The rear wall of a robot's tool carrier hangs on two wrist shafts and keeps the tool level. Its datum is the midpoint between the shafts, which lie at x ±80 and end in ball bearings of 17 x 30 x 7 mm, flush with the wall's inner face; the outer face stays closed there. A levelling rod is held by an M10 screw 72 mm to one side and 95 mm up, and should be able to change sides. The rod's pull, up to about 0.8 kN, acts 13 mm behind the wall. The tool's floor lies 50 mm below the datum, with screw holes for M5 at x 0 and ±63.5; the outer two have 7.5 mm seats, 2.8 mm deep, one round and one slotted. This wall and another in front share 868 N. Every gram is accelerated with the crate, and surfaces are wiped with disinfectant. Yearly number: 150.

Weight here is taken from the payload, so the wall is a lattice, laser-cut from 10 mm aluminium 7075-T6. That alloy has nearly twice the yield strength of 6061, which lets the ribs stay thin.

The bearing pockets are milled 7 mm deep, with a further 0.5 mm of relief inside the outer ring, and leave a closed web of 2.5 mm. Lobes of 20 mm radius surround them; the windows above cut 2 mm into these and leave 3 mm of wall over each bearing.

Two horns rise to the rod's height, each with an M10 thread, so the rod can hang on either side. The full thickness runs up into them, because the pull 13 mm behind the wall also bends them.

Three feet, 13 mm wide, take M5 screws from below. The outer two end in 7.46 mm bosses, 2.5 mm long, milled from metal that the laser leaves below these feet, that stand in the floor's seats: the round one places the wall and the slotted one only squares it. Anodising protects it from the cleaner.

The part in FreeCAD (millimetres):

```python
"""Carrier back."""

import FreeCAD as App
import Part
from FreeCAD import Vector
from math import asin, atan2, cos, degrees, hypot, radians, sin, tan

WRIST_X = 80
CRANK_OUT, CRANK_UP = 95, 152  # the levelling rod's screw from the farther wrist: up, and across
LEAD_IN, EDGE = 0.5, 0.3  # chamfers: on the bearing seats; on the ends of the bosses
SPIGOT_PLAY = 0.04
SEAT_PRESS = 0.02
CARRIER_T = 10
CARRIER_W = 140
CARRIER_DROP = 50
LOBE_R, LOBE_SLOPE, HORN_R = 20, 38, 16
LEG_W, LEG_H, LEG_R = 13, 9, 4
FOOT_BOSS_D = 7.5
FOOT_BOSS_L = 2.5
LOW_MIDDLE_WINDOW = [(0, -32, 6), (43, 11, 6), (-43, 11, 6)]  # corners and their radii
LOW_SIDE_WINDOW = [(10, -35, 5), (58, -35, 5), (58, 13, 5)]
HIGH_MIDDLE_WINDOW = [(0, 19, 6), (62, 98, 6), (-62, 98, 6)]
HIGH_SIDE_WINDOW = [(14, 18, 5), (87, 18, 5), (77, 101, 10)]
WRIST_BEARING, BEARING_RELIEF_D, BEARING_RELIEF = (17, 30, 7, 21.2), 26, 0.5  # 6903
PITCH = {3: 0.5, 4: 0.7, 5: 0.8, 6: 1, 8: 1.25, 10: 1.5}
TAP_DRILL = {3: 2.5, 4: 3.3, 5: 4.2, 6: 5, 8: 6.8, 10: 8.5}
THREAD_DEPTH = {"collar": 14, "clamp": 10, "shaft": 20, "tie": 12, "cover": 8, "earth": 8}


def polar(radius, angle):
    return radius * cos(radians(angle)), radius * sin(radians(angle))


HORN_HOLES = [(side * (CRANK_UP - WRIST_X), CRANK_OUT) for side in (-1, 1)]
LEG_X = [k * (CARRIER_W - LEG_W) / 2 for k in (-1, 0, 1)]


def rounded(points):
    """A polygon through (x, y, radius) corners."""
    corners = []
    for i, (x, y, radius) in enumerate(points):
        corner = Vector(x, y, 0)
        if not radius:
            corners.append((corner,))
            continue
        last, following = points[i - 1], points[(i + 1) % len(points)]
        back = (Vector(last[0], last[1], 0) - corner).normalize()
        ahead = (Vector(following[0], following[1], 0) - corner).normalize()
        half = back.getAngle(ahead) / 2
        reach = radius / tan(half)
        middle = corner + (back + ahead).normalize() * (radius / sin(half) - radius)
        corners.append((corner + back * reach, middle, corner + ahead * reach))
    edges = []
    for last, corner in zip(corners[-1:] + corners[:-1], corners):
        edges.append(Part.LineSegment(last[-1], corner[0]).toShape())
        if len(corner) == 3:
            edges.append(Part.Arc(*corner).toShape())
    return Part.Face(Part.Wire(edges))


def mirrored(points):
    return [(-x, y, radius) for x, y, radius in reversed(points)]


def turned(*points):
    """A round piece about z, its half section through (diameter, z)."""
    section = [Vector(d / 2, 0, z) for d, z in points]
    return Part.Face(Part.makePolygon(section + section[:1])).revolve(Vector(0, 0, 0), Vector(0, 0, 1), 360)


def drill_depth(size, depth):
    return depth + 2.5 * PITCH[size]


def tapped_hole(size, depth):
    """A blind thread down from z = 0, with the rest of its drilled hole."""
    core, end = TAP_DRILL[size], drill_depth(size, depth)
    return turned((0, 0), (0, -end - 0.3 * core), (core, -end), (core, -depth), (size, -depth), (size, 0))


def carrier_outline(tall):
    """The wall's outline without the bosses, for which the cut blank keeps metal below the outer feet; tall: with the horns that take the levelling rod."""
    side, floor = CARRIER_W / 2, -CARRIER_DROP
    low = LOBE_SLOPE - 90  # the lobe's arc runs from this angle to lean
    lean = 90
    x, y = polar(LOBE_R, low)
    half = [(side, floor, 0), (side, y - (WRIST_X + x - side) * tan(radians(LOBE_SLOPE)), 3)]
    windows = [LOW_MIDDLE_WINDOW, LOW_SIDE_WINDOW, mirrored(LOW_SIDE_WINDOW)]
    horn = []
    if tall:
        horn_x, horn_y = HORN_HOLES[1]
        span = hypot(WRIST_X - horn_x, horn_y)
        lean = degrees(atan2(WRIST_X - horn_x, horn_y) + asin((LOBE_R - HORN_R) / span))
        horn = [(horn_x + HORN_R * tan(radians(45 - lean / 2)), horn_y + HORN_R, HORN_R)]
        windows += [HIGH_MIDDLE_WINDOW, HIGH_SIDE_WINDOW, mirrored(HIGH_SIDE_WINDOW)]
    x, y = polar(LOBE_R / cos(radians((lean - low) / 2)), (lean + low) / 2)
    half += [(WRIST_X + x, y, LOBE_R)] + horn
    arch = [(LEG_W / 2, floor, 0), (side - LEG_W, floor, 0), (side - LEG_W, floor + LEG_H, LEG_R), (LEG_W / 2, floor + LEG_H, LEG_R)]
    outline = rounded(half + mirrored(half))
    return outline.cut([rounded(window) for window in windows + [arch, mirrored(arch)]]).Faces[0]


def foot_boss():
    d = FOOT_BOSS_D - SPIGOT_PLAY
    return turned((0, 0), (d, 0), (d, FOOT_BOSS_L - EDGE), (d - 2 * EDGE, FOOT_BOSS_L), (0, FOOT_BOSS_L))


tall = True

seat, deep = WRIST_BEARING[1] - SEAT_PRESS, WRIST_BEARING[2]
pocket = turned((0, 0), (seat + 2 * LEAD_IN, 0), (seat, LEAD_IN), (seat, deep), (BEARING_RELIEF_D, deep), (BEARING_RELIEF_D, deep + BEARING_RELIEF), (0, deep + BEARING_RELIEF))

plate = carrier_outline(tall).extrude(Vector(0, 0, CARRIER_T))
for x in (-WRIST_X, WRIST_X):
    plate = plate.cut(pocket.translated(Vector(x, 0, 0)))
for x in LEG_X:
    foot = App.Placement(Vector(x, -CARRIER_DROP, CARRIER_T / 2), App.Rotation(Vector(1, 0, 0), 90))
    boss = FOOT_BOSS_L if x else 0
    if boss:
        plate = plate.fuse(foot_boss().transformed(foot.toMatrix()))
    hole = tapped_hole(5, THREAD_DEPTH["clamp"] + boss).translated(Vector(0, 0, boss))
    plate = plate.cut(hole.transformed(foot.toMatrix()))
if tall:
    for x, y in HORN_HOLES:
        plate = plate.cut(Part.makeCylinder(10 / 2, CARRIER_T + 2, Vector(x, y, -1)))  # M10

result = plate.removeSplitter()
Part.show(result)
```
